A slag cart rolls on the workshop floor on three pairs of wheels. Design the fixed axle that joins one pair and supports the cart's thin sheet tub.
- The tub's flat underside is 55 mm above the floor; the tub is 980 mm wide.
- The wheels are 80 mm in diameter and reach higher than the tub's floor, so they run outside its sides. The middle of their tread is 17 mm out from the side.
- Each wheel turns on a stud with a 15.8 mm shoulder and an M10 thread 15 mm long. The shoulder must bear on a square face in line with the tub's side.
- On an uneven floor the middle axle can carry all: (295 + 58) kg × 9.81 = 3.46 kN, spread over the tub's width.
- At least 20 mm must stay free above the floor, for scraps lying there.
- Needed: 600 a year.

The wheels' centres are 40 mm above the floor and the tub's underside 55 mm, so the axle's top must lie 15 mm above its centre line. A 30 mm square bar does that as it comes: its flat top lies against the tub for welding, and its ends take the studs in the middle. It clears the floor by 25 mm.

I saw it from S235 to 980 mm, the tub's own width, so the wheels stand just outside the tub. The 30 mm square end gives the 15.8 mm shoulder a full seat.

For bending I take the load as even over 980 mm and the wheels 1014 mm apart: 3460 × (1014/4 - 980/8) = 453 000 N mm. Divided by 30³/6 = 4500 mm³ this is 101 N/mm², well below the yield of 225 at this thickness.

Each end has an M10 hole 20 mm deep. The stud needs 15, and the rest is run-out for the tap.

CAD program (CadQuery, mm):

```python
"""Cart axle."""

import cadquery as cq

CART_W = 980
AXLE = 30
STUD_M = 10
STUD_THREAD = 15

result = (
    cq.Workplane("XY")
    .box(CART_W, AXLE, AXLE)
    .faces(">X")
    .workplane()
    .hole(STUD_M, STUD_THREAD + 5)  # M10
    .faces("<X")
    .workplane()
    .hole(STUD_M, STUD_THREAD + 5)  # M10
)
```
